Our chiller needs 600 coolant tanks a year, each for 0.48 L of water-glycol at -5 to 45 °C plus air, leak-tested at 0.3 bar. Zero is the filler's axis and the top of a separate floor plate, whose 73.6 mm square tongue enters the tank. Hoses of 9.5 mm bore arrive in front, 24 mm left at z 12 and 14 mm right at z 27. A G1/4 level switch enters from the left, 19 mm forward, z 76. The hand cap has a 32 x 3 buttress thread and rises 3.7 mm above its sealing rim; the limit is z 121.5. Spills must stay out of the mains bay, whose cover carries a foam gasket at z 116 to 118, from 35 to 42 mm beside and ahead of the axis. Spills leave by the rear panel's 78 mm notch, 51 to 53 mm behind, sill at z 104.

Polypropylene resists glycol and welds to a floor plate. Injection moulding gives neck, hose tails, switch boss and spill well in one shot.

The body is open below, so one core forms the inside, with 1° draft and 3 mm walls. About 72 x 72 x 104.5 mm holds 0.54 L, which leaves 0.06 L of air. At 0.3 bar a wall taken as a clamped strip sees 0.03 x 74² / (2 x 3²) = 9 MPa.

Round the filler the walls rise to z 116 and meet the gasket 2 mm below the cover. They stand 71 mm apart, so the whole rim lies under the foam. Behind, the well runs on as a spout that ends 5 mm outside the rear panel, so spills drip clear.

The neck's top is at z 117, which puts the cap at 120.7. Its sealing rim is 1.5 mm wide, so a hand can squeeze the liner.

The model, in build123d:

```python
"""Reservoir."""

from build123d import *

LEFT = (-1, 0, 0)
FRONT = (0, -1, 0)
UP = (0, 0, 1)
CUT = Mode.SUBTRACT
T = 2
DEPTH = 559
NOTCH_W, NOTCH_Y, NOTCH_R = 70, 471, 4
TUBE_D = 10
BARB_D = 11
BARB_L = 6
TANK_X, TANK_Y, TANK_TOP = 160, 506, 118.5
TANK_W = 80
TANK_WALL = 3
TANK_R = 8
FOAM_T = 6
TANK_Z = T + FOAM_T + TANK_WALL
TANK_H = TANK_TOP - TANK_Z
WELL_H = 8.5
SPOUT_L = 60
NECK_D = 32
NECK_H = 9.5
NECK_BORE = 25
LAND_D, LAND_H = 28, 1  # a narrow rim, so that a hand can squeeze the liner
HOSE_BORE = 9.5
HOSE_ON = 20
TAIL_L = 22
TAIL_BORE = 6.5
HOSE_END = TAIL_L - HOSE_ON
PUMP_X = 174
PUMP_Z = 38
RETURN = (136, 23)
G14 = (13.157, 1.337)
LEVEL_Y = -19
LEVEL_Z = 76
LEVEL_BOSS = 9


def at(point, way=UP, x=None):
    """A place whose z axis points along way."""
    return Plane(origin=point, x_dir=x, z_dir=way).location


def off(places, z):
    return [p * Pos(0, 0, z) for p in places]


TANK_TAILS = [at((x - TANK_X, -TANK_W / 2, z - TANK_Z), FRONT, UP) for x, z in (RETURN, (PUMP_X, PUMP_Z))]  # air blown in at the outlet empties it by the low one
LEVEL_PORT = at((-TANK_W / 2 - LEVEL_BOSS, LEVEL_Y, LEVEL_Z), LEFT)


def rod(d, z0, z1, places=(Pos(),), mode=Mode.ADD):
    with Locations(*off(places, (z0 + z1) / 2)):
        Cylinder(d / 2, abs(z1 - z0), mode=mode)


def taper(d0, d1, z0, z1, places=(Pos(),), mode=Mode.ADD):
    with Locations(*off(places, (z0 + z1) / 2)):
        Cone(d0 / 2, d1 / 2, z1 - z0, mode=mode)


def tank_hollow():
    with BuildPart() as hollow:
        with BuildSketch():
            RectangleRounded(TANK_W - 2 * TANK_WALL, TANK_W - 2 * TANK_WALL, TANK_R - TANK_WALL)
        extrude(amount=TANK_H - TANK_WALL, taper=1)
        fillet(hollow.edges().group_by(Axis.Z)[-1], 1)
        taper(NECK_BORE + 0.5, NECK_BORE, TANK_H - TANK_WALL, TANK_H + NECK_H)
    return hollow.part


def tail_pad(tail, reach=0):
    """The wall under a hose tail draws downward, so that the mould can part at the barb."""
    height = tail.position.Z
    with BuildPart() as pad:
        for drop in (0, height):
            with BuildSketch(Plane(tail * Pos(-drop, 0, (height - drop) / 100 + reach / 2 - 1) * Rot(0, 90, 0))):
                Rectangle(2.4 + reach, 14 + drop / 25)
        loft()
    return pad.part


tapped = True

with BuildPart() as tank:
    with BuildSketch():
        Rectangle(TANK_W, SPOUT_L, align=(Align.CENTER, Align.MIN))
    extrude(amount=TANK_H + WELL_H, taper=1)
    split(bisect_by=Plane((0, TANK_W / 2, TANK_H - TANK_WALL)).rotated((1, 0, 0)))  # the spout leads spills out through the rear panel
    with BuildSketch():
        RectangleRounded(TANK_W, TANK_W, TANK_R)
    extrude(amount=TANK_H + WELL_H, taper=1)
    with BuildSketch(Plane.XY.offset(TANK_H + WELL_H)), Locations((0, DEPTH - TANK_Y)):
        RectangleRounded(NOTCH_W + 1, 2 * (DEPTH - NOTCH_Y) + 1, NOTCH_R)
    extrude(amount=-WELL_H, taper=1, mode=CUT)  # the well shuts the cover's notch off from the bay
    rod(NECK_D, TANK_H, TANK_H + NECK_H - LAND_H)
    rod(LAND_D, TANK_H, TANK_H + NECK_H)
    add([tail_pad(tail) for tail in TANK_TAILS])
    rod(TUBE_D, 0, TAIL_L - BARB_L, TANK_TAILS)
    taper(TUBE_D + 3, TUBE_D + 2, -TANK_WALL, HOSE_END, TANK_TAILS)
    taper(BARB_D, HOSE_BORE, TAIL_L - BARB_L, TAIL_L, TANK_TAILS)  # barbs
    taper(20.4, 20, -LEVEL_BOSS - TANK_WALL, 0, [LEVEL_PORT])
    add(tank_hollow(), mode=CUT)
    taper(TAIL_BORE - 0.2, TAIL_BORE + 0.4, -2 * TANK_WALL, TAIL_L, TANK_TAILS, CUT)
    taper(11, 11.4, -LEVEL_BOSS - 2 * TANK_WALL, 0, [LEVEL_PORT], CUT)
    if tapped:
        rod(G14[0], -LEVEL_BOSS - 2 * TANK_WALL, 0, [LEVEL_PORT], CUT)

result = tank.part
```
